In a small spring-driven movement, this shaft takes the drive from the main wheel and passes it on through a wheel of its own. Distances are along the axis from the middle.

- Plates 0.5 mm thick, inner faces at ±6, with 1.28 mm bearing holes. The space outside them is free to ±8.
- Main wheel: 48 teeth, module 0.3, centre 9.6 mm away, from −2.2 to −1.4. It gives up to 40 N mm, also at standstill. The step must be 3:1.
- The shaft's own wheel is 0.6 mm thick with a 2.4 mm bore. Its teeth must run from −4.0 to −3.4, and pass on 13 N mm at 5.85 mm radius.
- From −0.7 upward a spring guard stands 8.5 mm from the main wheel's axis, on the line between the two shafts.
- The plate at +6 goes on last, over several shafts at once; of the three with 1.2 mm pivots, this one should enter first.
- About 38 rpm, lightly oiled. 20,000 a year.

A 3:1 step from 48 teeth needs 16 leaves. I cut them into the shaft itself, so the pinion needs no joint of its own. Free-cutting steel 11SMnPb30 turns cleanly to small pivots and hobs well.

**Pinion.** From −3.4 to −1.2, it overlaps the main wheel on both sides. A profile shift of +0.4 keeps the 16 leaves from being undercut.

**Wheel seat.** A knurl 2.48 mm over its crests grips the 2.4 mm bore. The wheel is pushed on until it meets the pinion's end, which puts it at −4.0 to −3.4.

**Shaft.** 1.6 mm leaves 9.6 − 0.8 − 8.5 = 0.3 mm to the guard. Bending beside the pinion is about 2.6 N × 7.5 mm, or 48 MPa.

**Pivots.** 1.2 mm, with 0.15 mm end float at each plate. The more heavily loaded one carries about 5.7 N, or 10 MPa on the plate. The pivot at the plus end reaches 7.6, so it enters its plate early, and has a 0.3 mm lead-in.

The part in FreeCAD (millimetres):

```python
"""Second shaft."""

import math
import FreeCAD as App
import Part
from FreeCAD import Vector


def polar(radius, angle):
    return Vector(radius * math.cos(math.radians(angle)), radius * math.sin(math.radians(angle)), 0)


END_FLOAT = 0.15  # at each end of the shaft
PRESS = 0.08  # interference over the crests of knurled seats
LEAD, SEAT_LEAD = 0.3, 0.45  # lead-in chamfers of the pivots, and of the wheel's seat
PLATE, INSIDE = 0.5, 6  # thickness, and the inner faces from the middle
OUTSIDE, SHOULDER = INSIDE + PLATE, INSIDE - END_FLOAT
MODULE = 0.3
SHIFT = 0.4
WHEEL = 0.6
SECOND_LEAVES = 16
SHAFT_D = 1.6
PIVOT_D = 1.2
WHEEL_SEAT = 2.4
PIVOT_END, PIVOT_STAGGER = OUTSIDE + 0.5, 0.2
SECOND_PINION_Y = (-3.4, -1.2)


def stepped(corners):
    """A shaft along Z, from half its section as corners (radius, z)."""
    points = [Vector(r, 0, z) for r, z in corners]
    face = Part.Face(Part.makePolygon(points + points[:1]))
    return face.revolve(Vector(0, 0, 0), Vector(0, 0, 1), 360)


def teeth(count, shift):
    """Involute teeth of 20 degrees, the first on +X."""
    pitch, pressure = MODULE * count / 2, math.radians(20)
    base, tip, root = pitch * math.cos(pressure), pitch + MODULE * (1 + shift), pitch - MODULE * (1.25 - shift)
    involute = lambda angle: math.tan(angle) - angle
    thick = MODULE * (math.pi / 2 + 2 * shift * math.tan(pressure))
    half = lambda r: math.degrees(thick / 2 / pitch + involute(pressure) - involute(math.acos(min(base / r, 1))))
    at = lambda r, k, way: polar(r, 360 * k / count + way * half(r))
    middle = (base + tip) / 2
    edges = []
    for k in range(count):
        edges += [
            Part.makeLine(at(root, k, -1), at(base, k, -1)),
            Part.Arc(at(base, k, -1), at(middle, k, -1), at(tip, k, -1)).toShape(),
            Part.makeLine(at(tip, k, -1), at(tip, k, 1)),
            Part.Arc(at(tip, k, 1), at(middle, k, 1), at(base, k, 1)).toShape(),
            Part.makeLine(at(base, k, 1), at(root, k, 1)),
            Part.makeLine(at(root, k, 1), at(root, (k + 1) % count, -1)),
        ]
    return Part.Face(Part.Wire(edges))


start, end = SECOND_PINION_Y
pivot_r, shaft_r, seat_r = PIVOT_D / 2, SHAFT_D / 2, (WHEEL_SEAT + PRESS) / 2
seat_start = start - WHEEL - SEAT_LEAD
top = PIVOT_END + 3 * PIVOT_STAGGER  # The higher its turn, the sooner it enters the plate at +6.

shaft = stepped([
    (0, -PIVOT_END),
    (pivot_r - LEAD, -PIVOT_END),
    (pivot_r, -PIVOT_END + LEAD),
    (pivot_r, -SHOULDER),
    (shaft_r, -SHOULDER),
    (shaft_r, seat_start),
    (seat_r, seat_start + SEAT_LEAD),
    (seat_r, start),
    (shaft_r, start),
    (shaft_r, SHOULDER),
    (pivot_r, SHOULDER),
    (pivot_r, top - LEAD),
    (pivot_r - LEAD, top),
    (0, top),
])

pinion = teeth(SECOND_LEAVES, SHIFT).extrude(Vector(0, 0, end - start))
pinion.translate(Vector(0, 0, start))

result = shaft.fuse(pinion).removeSplitter()
Part.show(result)
```
